- A fixed surface from which a printer's downward-looking laser probe takes its zero.
- Datum: on the front face of the left upright, 10 mm in from its middle. Right, forward and up are positive.
- The upright's skin has two 2.3 mm pilot holes, 6 and 20 mm above the datum.
- The probe looks down 47.8 mm forward. It can travel sideways from 26 mm left of the datum to far right.
- The head's shroud passes 12 mm above the datum, everywhere more than 39 mm forward. Nearer the upright, 50 mm of height is free.
- The heated bed's edge passes 15 mm to the right.
- Load: its own weight. The surface mustn't shift by more than 0.05 mm when the air warms by 30 K.
- 300 a year.

Only a low arm fits under the shroud, but a low arm alone would have a poor hold on the upright. So the part is a tall block at the upright with a thin arm running forward from it. It carries no load and is printed in PA12 in one piece.

The block is 28 mm wide, 34 mm deep and 26 mm high. That spans both pilot holes and stays behind the shroud. The arm is 12 mm wide and 10 mm high, 2 mm below the shroud, and reaches 82 mm forward. It lies 10 to 22 mm left of the datum, within the probe's travel.

Nylon grows by about 0.1 mm per metre and kelvin. The arm's top is only 4 mm above the lower screw, so 30 K moves it by about 0.012 mm.

Each screw bears on 4 mm of nylon at the bottom of a 7 mm well, so short screws do and a driver reaches them from the front.

CAD program (FreeCAD, mm):

```python
"""Probe target. Zero on the left upright's front. The laser probe takes its zero from the arm's top."""

import FreeCAD as App
import Part
from FreeCAD import Vector

FRONT = Vector(0, -1, 0)
TAPPING_CLEAR = 3.2
TARGET_SCREWS = (6, 20)


def holes(points, way, d, depth):
    return [Part.makeCylinder(d / 2, depth, p, way) for p in points]


def prism(x, ys, zs, r, depth):
    box = Part.makeBox(depth, ys[1] - ys[0], zs[1] - zs[0], Vector(x, ys[0], zs[0]))
    return box.makeFillet(r, [e for e in box.Edges if e.BoundBox.XLength > depth / 2])


part = prism(-20, (-34, 0), (0, 26), 2, 28)
part = part.fuse(prism(-22, (-82, 0), (0, 10), 2, 12)).removeSplitter()
part = part.cut(holes([Vector(0, 0, z) for z in TARGET_SCREWS], FRONT, TAPPING_CLEAR, 4))
part = part.cut(holes([Vector(0, -4, z) for z in TARGET_SCREWS], FRONT, 7, 30))

result = part
Part.show(result)
```
